The right-hand landing leg of a 795 g drone takes 60 N upward from the ground in a hard landing. Datum: ground z = 0, x forward, y to the left, so this leg has negative y.

It hangs under a flat belly at z = 87.3. The belly's edge, rounded to 2 mm, lies at about y = -31 at x = -45 and y = -34 at x = -12. From there the fuselage's flank rises outward, to y = -38.8 and -41.4 at the joint between the shells, z = 111. The belly offers two pegs, 2.4 across and 2.4 long, at (-47, -16) and (-16, -16), and three 2 mm pilot holes at y = -22.5, x = -47, -28 and -16. The ground contact should lie at least 70 from the centre line.

The foot also houses a compass board, 46 x 8.5 x 1, upright along x. Its outer face is at y = -83, its centre at x = -3, z = 7.2, with screw holes 19.5 either side. A lid closes it from inside, seated at y = -79.4 from x = -30 to 24. A flat lead of four 0.8 mm cores comes down from the belly at (-3.5, -19) and must not hang loose. Used outdoors; 40,000 a year.

Bending decides this part. The leg is a 3.8 mm thick piece of a cylinder of 100 mm radius, split into a broad front strut and a thin rear one. At their top the 60 N has a 40 mm lever: 2.4 N m on about 24 mm of total width gives some 42 MPa. The lever grows to about 53 mm where the flange bends over the belly's edge: 3.2 N m on 42 mm of width, 3 mm thick, gives some 50 MPa, and this decides. Glass-filled nylon carries that with about twofold margin, and it moulds in one shot.

A 3 mm flange lies under the belly. Its 2.6 mm holes fit the pegs, which locate the leg, and 2.8 mm holes pass the screws.

The runner is about 147 mm long and reaches y = -88.5. It is hollow with 2 mm walls and opens inward, so it draws from the mould. Two cross walls end the compass's room, and two bosses with 1.6 mm pilots carry the board. The front toe is rounded to 14 mm so that it slides over grass.

The lead lies in a groove 4.4 mm wide and 1 mm deep, inside the front strut. The groove is open and does not hold the lead by itself: a bead of neutral-cure silicone adhesive must run along it, with a dab under the flange for the 35 mm between the belly's hole and the groove.

The model, in build123d:

```python
"""Right skid."""

import math
from functools import cache
from build123d import *

SEAM = 111  # height of the joint between the shells
WALL = 1.4
DRAFT = 0.6
CORNER, ROOT = WALL / 2, 0.5  # inside radii of the mouldings: between walls, and at the foot of ribs and bosses
NOSE, TAIL, NOSE_RADIUS = 108.8, -89, 140
PLAN = [(-96, 24), (-75, 32), (-45, 38.8), (-12, 41.4), (25, 38.8), (59, 33), (85, 26.2), (107, 18.6), (114, 15.8)]  # x, half width at the seam
FLANK = {1: (0.28, 0.014), -1: (0.25, 0.003)}  # the flanks lean in by a h + b h^2 at a distance h from the seam
ROOF = [(-94, 109), (-89, 115), (-80, 124.8), (-72, 131.2), (-62, 135), (-46, 136.7), (-20, 137.1), (2, 137.2), (22, 136.3), (41, 134.5), (59, 131.9), (77, 128.2), (90, 123.8), (99, 118.9), (108.8, 112.8), (112, 110.6)]
ROOF_RADIUS, CREASE = 140, 1.5
BELLY_Z, BELLY_FLAT_TO, BILGE = 87.3, -10, 2
BELLY = [(BELLY_FLAT_TO, BELLY_Z), (15, 88.4), (35, 90.3), (55, 92.8), (75, 97), (95, 103.8), (112, 110.9)]
PILOT = 1.6
BOSS = 4
SKID_CLEAR = 2.8
SCREW_LENGTH = {"Shell": 8, "Skid": 10, "Controller": 6, "Tray": 6, "Board": 8, "GPS": 8, "Light": 6, "Switch": 5, "Compass": 6, "Mount": 8, "Frame": 8}  # each bites two diameters or more
pilot_depth = lambda screw, grip: SCREW_LENGTH[screw] - grip + 0.6
both = lambda *spots: [(x, s * y) for x, y in spots for s in (1, -1)]
COMPASS, COMPASS_AT, COMPASS_HOLES = (46, 8.5, 1), (-3, 83, 7.2), [(-19.5, 0), (19.5, 0)]
LEG_AXIS, LEG_RADIUS, LEG_T, LEG_EDGE, LEG_DRAFT = (-20.3, 5.5), 100, 3.8, 1.7, 0.7
LEG_FRONT = [(12, 13), (6.2, 38.6), (1.4, 54.8), (-5.6, 76.8), (-10.3, 92)]
LEG_REAR = [(-62.5, 94.5), (-50.9, 76.8), (-38.2, 55.5), (-24.3, 28.7), (-17.2, 13)]
LEG_WINDOW_FRONT = [(-3.6, 18.5), (-7.5, 34.8), (-12.7, 51.2), (-20.9, 73.7), (-26.2, 86)]
LEG_WINDOW_REAR = [(-51.2, 86.6), (-39, 67.7), (-26.2, 45.9), (-17.7, 30.1), (-11.9, 18.5)]
RUNNER_INNER, RUNNER_OUTER, RUNNER_WALL, RUNNER_EDGE, RUNNER_TOE = 79.4, 88.5, 2, 1.2, 14
RUNNER_CORNER = 0.8  # inside
COVER_FROM = -30
COVER_TO = 24
COVER_FLOOR = 1
COVER_INSET = 0.3
RUNNER_TAPER = [(COVER_TO, 0), (80, 2)]  # x, how far the inner face falls back toward the toe
RUNNER_TOP = [(58, 9.2), (26, 14), (0, 16.4), (-35, 17.8), (-69.5, 14.5)]
RUNNER_SOLE = [(-68.5, 7.5), (-61.5, 0), (64.5, 0), (78.5, 9.6), (68.5, 12)]
SKID_SCREWS, SKID_FLANGE = both((-47, 22.5), (-28, 22.5), (-16, 22.5)), (-53, -10.5, 12, 3)  # flange from x, to x, inner y, thickness
SKID_PEGS = both((-47, 16), (-16, 16))
PEG_D = 2.4
PEG_PLAY = 0.2
GROOVE, GROOVE_WIDTH, GROOVE_DEPTH = [(5.1, 11), (-0.6, 36.7), (-5.6, 53), (-13.6, 76)], 4.4, 1  # for the compass lead, inside the front strut
SKID_NOTCH = 34.2  # up to this y the leg is cut back over its flange


def post(d, z0, z1, draft=DRAFT):
    """A round post, d across at z0, that grows by the draft toward z1."""
    way = math.copysign(1, z1 - z0)
    return Solid.make_cone(d / 2, d / 2 + abs(z1 - z0) * math.tan(math.radians(draft)), abs(z1 - z0), Plane((0, 0, z0), x_dir=(1, 0, 0), z_dir=(0, 0, way)))


def rod(d, z0, z1):
    return Solid.make_cylinder(d / 2, abs(z1 - z0), Plane((0, 0, min(z0, z1))))


def block(x0, x1, y0, y1, z0, z1):
    return Solid.make_box(abs(x1 - x0), abs(y1 - y0), abs(z1 - z0), Plane((min(x0, x1), min(y0, y1), min(z0, z1))))


def rib(x0, x1, y0, y1, z0, z1, draft=DRAFT):
    """A block of that plan at z0, that grows by the draft toward z1."""
    grow = abs(z1 - z0) * math.tan(math.radians(draft))
    (x0, x1), (y0, y1) = sorted((x0, x1)), sorted((y0, y1))
    return Solid.make_loft([Wire.make_polygon([(x0 - g, y0 - g, z), (x1 + g, y0 - g, z), (x1 + g, y1 + g, z), (x0 - g, y1 + g, z)]) for g, z in ((0, z0), (grow, z1))], ruled=True)


def lines(*points):
    return [Edge.make_line(a, b) for a, b in zip(points, points[1:])]


def turned(point, angle):
    c, s = math.cos(math.radians(angle)), math.sin(math.radians(angle))
    return point[0] * c - point[1] * s, point[0] * s + point[1] * c


def moved(spots, x, y=0, angle=0):
    return [(x + u, y + v) for u, v in (turned(p, angle) for p in spots)]


def beside(points, distance):
    """The points of a curve that runs so far to the left of the spline through these."""
    curve = Edge.make_spline([Vector(*p) for p in points])
    ways = [curve.tangent_at(Vector(*p)) for p in points]
    return [(x - w.Y * distance, y + w.X * distance) for (x, y), w in zip(points, ways)]


@cache
def roof(inset):
    """All that lies under the crowned roof."""
    crown = beside(ROOF, -inset)
    wires = []
    for y in (-45, 0, 45):
        top = [(x, y, z - y * y / 2 / ROOF_RADIUS) for x, z in crown]
        wires.append(Wire([Edge.make_spline([Vector(p) for p in top]), *lines(top[-1], (top[-1][0], y, 70), (top[0][0], y, 70), top[0])]))
    return Solid.make_loft(wires)


def belly(inset):
    """All that lies over the belly."""
    keel = [(BELLY_FLAT_TO, BELLY_Z + inset), *beside(BELLY, inset)[1:]]
    with BuildPart() as body:
        with BuildSketch(Plane.XZ):
            with BuildLine():
                Spline(keel, tangents=[(1, 0), Vector(*keel[-1]) - Vector(*keel[-2])])
                Polyline(keel[-1], (keel[-1][0], 130), (TAIL - 5, 130), (TAIL - 5, keel[0][1]), keel[0])
            make_face()
        extrude(amount=50, both=True)
    return body.part


def plan(z, inset):
    left = [Vector(x, y - inset, z) for x, y in PLAN]
    right = [Vector(p.X, -p.Y, z) for p in reversed(left)]
    return Wire([Edge.make_spline(left), *lines(left[-1], right[0]), Edge.make_spline(right), *lines(right[-1], left[0])])


def tail_wall(side, inset):
    """All that lies ahead of the tail's end and behind the nose, on one side of the seam."""
    with BuildPart() as body:
        with BuildSketch(Plane.XZ):
            lean = 35 * math.tan(math.radians(1.5))
            Polygon(*[(TAIL + inset, SEAM), (120, SEAM), (120, SEAM + 35 * side), (TAIL + inset + lean, SEAM + 35 * side)][::side], align=None)
        extrude(amount=60, both=True)
        with Locations((NOSE - NOSE_RADIUS, 0)):
            add(rod(2 * (NOSE_RADIUS - inset), 60, 160), mode=Mode.INTERSECT)
    return body.part


def fuselage(side, inset):
    """The upper (1) or lower (-1) half of the fuselage, so far inside its outer face."""
    a, b = FLANK[side]
    with BuildPart() as body:
        add(Solid.make_loft([plan(SEAM + side * h, a * h + b * h * h + inset * math.hypot(1.03, a + 2 * b * h)) for h in range(-7, 29, 7)]))
        add(roof(inset) if side > 0 else belly(inset), mode=Mode.INTERSECT)
        if inset <= 0:
            fillet([e for e in body.edges() if e.length > 50 and side * (e.center().Z - SEAM) > 5], CREASE if side > 0 else BILGE)
        elif inset == WALL and side > 0:
            fillet([e for e in body.edges() if e.length > 50 and e.center().Z > SEAM + 5], CORNER)
        add(tail_wall(side, inset), mode=Mode.INTERSECT)
        if inset == WALL and side < 0:
            fillet([e for e in body.edges() if e.center().Z < SEAM - 5 and abs(e.tangent_at(0.5).Y) < 0.9 or e.center().X < TAIL + 3 and e.center().Z < SEAM - 5], CORNER)
    return body.part


def leg_barrel(radius):
    return Solid.make_cylinder(radius, 200, Plane((-100, *LEG_AXIS), x_dir=(0, -1, 0), z_dir=(1, 0, 0)))


def leg_outline(front, rear, y, grow, corner=0):
    """The side view of a leg or of its window, grown all round."""
    middle = (front[0][1] + front[-1][1]) / 2
    front, rear = ([Vector(x + s * grow, y, z + 0.5 * grow * (z - middle) / (middle - front[0][1])) for x, z in edge] for s, edge in ((1, front), (-1, rear)))
    outline = Face(Wire([Edge.make_spline(front), *lines(front[-1], rear[0]), Edge.make_spline(rear), *lines(rear[-1], front[0])]))
    return outline.fillet_2d(corner, outline.vertices()) if corner else outline


def lead_groove(grow):
    front, rear = ([(x + s * GROOVE_WIDTH / 2, z) for x, z in GROOVE[::s]] for s in (1, -1))
    with BuildPart() as groove:
        loft([leg_outline(front, rear, y, grow + draft) for y, draft in ((30, 0.3), (90, -0.3))], ruled=True)
        add(leg_barrel(LEG_RADIUS + GROOVE_DEPTH + grow), mode=Mode.INTERSECT)
        fillet(groove.edges().sort_by(SortBy.LENGTH)[-2:], ROOT + grow)
    return groove.part


def toe_taper(grow):
    with BuildPart() as wedge:
        with BuildSketch(Plane.XY.offset(-5)):
            Polygon(*[(x, RUNNER_INNER - 2) for x, _ in RUNNER_TAPER], *[(x, RUNNER_INNER + y + grow) for x, y in reversed(RUNNER_TAPER)], align=None)
        extrude(amount=22)
    return wedge.part


def runner(inset):
    """The left runner's body, so far inside its outer faces. It narrows outward, for draft."""
    wires = []
    for y, top, sole in ((RUNNER_INNER - bool(inset), inset, inset), (RUNNER_OUTER - inset, inset + 1.2, inset + 0.15)):
        ridge = [Vector(x, y, z - top) for x, z in RUNNER_TOP]
        ridge[-1] += Vector(top, 0, 0)
        heel, rear, front, tip, brow = RUNNER_SOLE
        rest = [(heel[0] + top, y, heel[1] + 0.3 * inset), (rear[0] + 0.6 * top, y, sole), (front[0] - 0.4 * top, y, sole), (tip[0] - 2.4 * top + 0.02, y, tip[1] - 0.6 * top), (brow[0] - 0.1 * top, y, brow[1] - top)]
        section = Face(Wire([Edge.make_spline(ridge), *lines(ridge[-1], *rest, ridge[0])]))
        wires.append(section.fillet_2d(RUNNER_TOE - inset, section.vertices().sort_by_distance(rest[2])[:1]).outer_wire())
    return Solid.make_loft(wires, ruled=True)


@cache
def make_skid_left():
    x0, x1, inner, thick = SKID_FLANGE
    with BuildPart() as leg:
        loft([leg_outline(LEG_FRONT, LEG_REAR, y, grow) for y, grow in ((30, LEG_DRAFT), (90, -LEG_DRAFT))], ruled=True)
        loft([leg_outline(LEG_WINDOW_FRONT, LEG_WINDOW_REAR, y, grow, 2.2) for y, grow in ((30, -LEG_DRAFT), (90, LEG_DRAFT))], ruled=True, mode=Mode.SUBTRACT)
        add(leg_barrel(LEG_RADIUS + LEG_T) - leg_barrel(LEG_RADIUS), mode=Mode.INTERSECT)
        outside = leg.faces().filter_by(GeomType.CYLINDER).sort_by(SortBy.AREA)[-1]
        fillet(outside.inner_wires()[0].edges(), LEG_EDGE)
        for edge in outside.outer_wire().edges().sort_by(SortBy.LENGTH)[-2:]:
            fillet(leg.edges().sort_by_distance(edge @ 0.5)[0], LEG_EDGE)
        add(fuselage(-1, -0.3), mode=Mode.SUBTRACT)
        add(rib(x0 - 0.3, x1, inner, SKID_NOTCH, BELLY_Z, SEAM, 1), mode=Mode.SUBTRACT)
    with BuildPart() as flange:  # lies under the belly
        with BuildSketch(Plane.XY.offset(BELLY_Z)):
            Polygon((x0 + 0.5, inner), (x1 - 0.5, inner), (x1, inner + 34), (x0, inner + 34), align=None)
        extrude(amount=-thick)
        add(leg_barrel(LEG_RADIUS + 1), mode=Mode.INTERSECT)
    with BuildPart() as hollow:  # two cross walls end the compass's room
        add(runner(RUNNER_WALL))
        for x in (COVER_FROM + COVER_INSET, COVER_TO - COVER_INSET - WALL):
            add(Solid.make_loft([Wire.make_polygon([(x - g, y, 0), (x + WALL + g, y, 0), (x + WALL + g, y, 20), (x - g, y, 20)]) for y, g in ((RUNNER_INNER - 1, -0.02), (RUNNER_OUTER, 0.15))]), mode=Mode.SUBTRACT)
        rooms = [room.fillet(RUNNER_CORNER, [e for e in room.edges() if e.center().Y > RUNNER_INNER]) for room in hollow.solids()]
    with BuildPart() as skid:
        add(runner(0))
        chamfer(skid.faces().sort_by(Axis.Y)[-1].edges(), RUNNER_EDGE)
        add(leg.part)
        add([*rooms, lead_groove(0), toe_taper(0)], mode=Mode.SUBTRACT)
        add(flange.part)
        fillet(skid.edges().sort_by_distance(((x0 + x1) / 2, SKID_NOTCH + 3, BELLY_Z))[0], ROOT)  # the nook between flange and leg
        with Locations(*SKID_SCREWS[::2]):
            add(rod(SKID_CLEAR, BELLY_Z - thick, BELLY_Z), mode=Mode.SUBTRACT)
        with Locations(*SKID_PEGS[::2]):
            add(rod(PEG_D + PEG_PLAY, BELLY_Z - thick, BELLY_Z), mode=Mode.SUBTRACT)
        add(block(COVER_FROM, COVER_TO, 0, RUNNER_INNER, 0, RUNNER_TOP[3][1]), mode=Mode.SUBTRACT)  # the cover's seat
        with Locations(*[Plane((x, COMPASS_AT[1], COMPASS_AT[2]), z_dir=(0, 1, 0)) for x, _ in moved(COMPASS_HOLES, COMPASS_AT[0])]):
            add(post(BOSS, 0, RUNNER_OUTER - COMPASS_AT[1] - 1, 1))
            fillet(skid.edges(Select.NEW), ROOT)
            add(rod(PILOT, 0, pilot_depth("Compass", COMPASS[2] + COVER_FLOOR)), mode=Mode.SUBTRACT)
    return skid.part


with BuildPart() as skid:
    add(make_skid_left().mirror(Plane.XZ))

result = skid.part
```
